In a dry two-disc clutch, this plate squeezes the outer disc and is drawn back 2 mm to release it. It turns with a drum of 178 mm bore at up to 1,150 rpm. From the clutch axis: the disc's lining runs from 90 to 146 mm diameter, and its 36 mm hub, flared to 54 mm at the friction face, reaches through the plate. Six springs, 28 mm across, stand on a 55 mm radius at 60° steps and press with 640 N each, or 720 N when released; their seats lie 9 mm behind the friction face. Three release pins with 8 mm ends sit on an 80 mm radius, 120° apart, each midway between two springs. They push the plate back with shoulders, 9.05 mm across, that bear on its friction face, and also stop the plate from turning in the drum. Its face passes 68 N m. Yearly need: 300.

The plate must stay flat, soak up heat and hold the pins firmly, so it is a solid ring of C45, turned and then drilled and milled. At 14 mm thick it weighs about 2.2 kg, which takes up the heat of pulling away.

The outside is 176 mm, 1 mm clear of the drum all round. The 60 mm bore clears the hub's flare by 3 mm all round and stays well inside the lining.

Six pockets, 29 mm wide and 5 mm deep, keep the springs in place against spin and leave the required 9 mm to the friction face. The three pin holes are reamed to 8 mm for a press fit. They lie outside the 73 mm lining radius, with 4 mm of metal to the rim. Sideways the plate loads the pins with 68 / 0.08 / 3 = 283 N each, a light load. On release each pin pushes with 6 × 720 / 3 = 1,440 N. Its shoulder bears on 14 mm² round the hole, so the pressure there is about 100 MPa, and C45 yields only above 300 MPa.

The part in CadQuery (millimetres):

```python
"""Pressure plate."""

import math
import cadquery as cq


def polar(r, angle, about=(0, 0)):
    return about[0] + r * math.cos(math.radians(angle)), about[1] + r * math.sin(math.radians(angle))


def circle_of(r, count, start=0, about=(0, 0)):
    return [polar(r, start + 360 * k / count, about) for k in range(count)]


CLUTCH_BORE = 178
PRESSURE_T = 14
PUSH_PINS = circle_of(80, 3, 90)
CLUTCH_SPRINGS = circle_of(55, 6)


def make_pressure_plate():
    return (
        cq.Workplane("XY")
        .circle((CLUTCH_BORE - 2) / 2)
        .circle(60 / 2)
        .extrude(PRESSURE_T)
        .edges("%CIRCLE")
        .chamfer(0.5)
        .faces(">Z")
        .workplane(origin=(0, 0, PRESSURE_T))
        .pushPoints(PUSH_PINS)
        .hole(8)
        .faces(">Z")
        .workplane(origin=(0, 0, PRESSURE_T))
        .pushPoints(CLUTCH_SPRINGS)
        .hole(29, 5)
    )


result = make_pressure_plate()
```
